The user's forefinger sets the drill's speed with this part, all day and against up to 35 N.

Distances run forward from the valve bore's mouth, on the valve's axis. The housing's pocket is 24 mm high and 14.6 wide at zero, with 2.5 mm corners; it widens forward by 1° a side and ends at 11.5 mm. The throttle stem, 4.96 mm thick, ends at 16.7 mm and has a 4 mm waist from 12.4 to 16. It must move with the trigger both ways. A return spring of 6.8 mm diameter surrounds it and presses on the trigger's back, which rests at 9 mm. Pressing moves the trigger 4 mm, until its back meets the reversing lever's face at 5 mm.

Stem and spring are already in place when the trigger goes on, and service must be able to take it off. Expect oil, dust and hard squeezes against the stop. 20,000 a year.

A finger part with a curved face and pockets suits a zinc die casting, nickel plated against sweat. At 23.4 × 14 mm it has 0.4 to 0.5 mm to spare on each side of the pocket, so the housing guides it and keeps it from turning.

It is about 10.5 mm long, and a hollow of 36 mm radius takes the finger. The stem's hole is 5 mm, drilled 7.7 mm deep to a flat floor, so the finger pushes the stem's end directly; 1.5 mm of metal remains in front.

For the return stroke an M4 set screw enters from below into the stem's waist. I put it 5.2 mm from the back, which is 14.2 mm forward and therefore outside the housing at rest, where a key can reach it.

The back is cored to avoid a thick lump: one pocket above the stem, and two slots below that leave a boss for the screw.

The model, in FreeCAD:

```python
"""Trigger."""

import math

import FreeCAD as App
import Part
from FreeCAD import Vector

LEVER_T = 4.7
LEVER_BACK = -0.3
STEM_D = 5
STEM_TIP = -16.7
STROKE, TRIGGER_H, TRIGGER_W, TRIGGER_L, FINGER_X, FINGER_R, SET_SCREW_X = 4, 23.4, 14, 12, -9.2, 36, -14.2
TRIGGER_BACK = LEVER_BACK - LEVER_T - STROKE


def outline(centres, start, radius, x):
    """Closed wire of equal arcs about the (y, z) centres, joined by lines."""
    sweep = 360 / len(centres)
    arcs = []
    for i, (y, z) in enumerate(centres):
        angles = [math.radians(start + (i + k) * sweep) for k in (0, 0.5, 1)]
        arcs.append([Vector(x, y + radius * math.cos(a), z + radius * math.sin(a)) for a in angles])
    edges = []
    for i, points in enumerate(arcs):
        edges.append(Part.Arc(*points).toShape())
        edges.append(Part.LineSegment(points[2], arcs[(i + 1) % len(arcs)][0]).toShape())
    return Part.Wire(edges)


def drafted(centres, start, radius, length, taper):
    """Runs from x = 0 towards -x and narrows by taper degrees a side."""
    end_radius = radius - length * math.tan(math.radians(taper))
    return Part.makeLoft(
        [outline(centres, start, radius, 0), outline(centres, start, end_radius, -length)],
        True,
        True,
    )


def rounded(width, height, radius, length, taper):
    y, z = height / 2 - radius, width / 2 - radius
    return drafted([(y, z), (-y, z), (-y, -z), (y, -z)], 0, radius, length, taper)


def slot(height, width, length, taper):
    y = (height - width) / 2
    return drafted([(y, 0), (-y, 0)], -90, width / 2, length, taper)


TRIGGER_BORE = STEM_TIP - TRIGGER_BACK


def trigger_casting():
    """x = 0 is its back."""
    body = rounded(TRIGGER_W, TRIGGER_H, 2.5, TRIGGER_L, 1)
    finger = (
        Part.makeCylinder(FINGER_R, TRIGGER_W + 2, Vector(0, 0, -(TRIGGER_W + 2) / 2))
        .rotated(Vector(0, 0, 0), Vector(0, 0, 1), 180)
        .translated(Vector(FINGER_X - FINGER_R, 0, 0))
    )
    body = body.cut(finger)
    front = min(body.Faces, key=lambda face: face.CenterOfMass.x)
    body = body.makeFillet(1.8, front.Edges)

    # coring
    pocket = rounded(10.4, 6, 1.5, -TRIGGER_BORE, 2).translated(Vector(0, 7.6, 0))
    slots = [
        slot(6, 2.2, -TRIGGER_BORE, 2).translated(Vector(0, -7.4, z))
        for z in (4.3, -4.3)
    ]
    return body.cut(pocket).cut(slots)


stem_bore = Part.makeCylinder(STEM_D / 2, -TRIGGER_BORE, Vector(0, 0, 0), Vector(-1, 0, 0))
set_screw = Part.makeCylinder(
    2,  # M4
    TRIGGER_H,
    Vector(SET_SCREW_X - TRIGGER_BACK, 0, 0),
    Vector(0, -1, 0),
)

result = trigger_casting().cut(stem_bore).cut(set_screw)
Part.show(result)
```
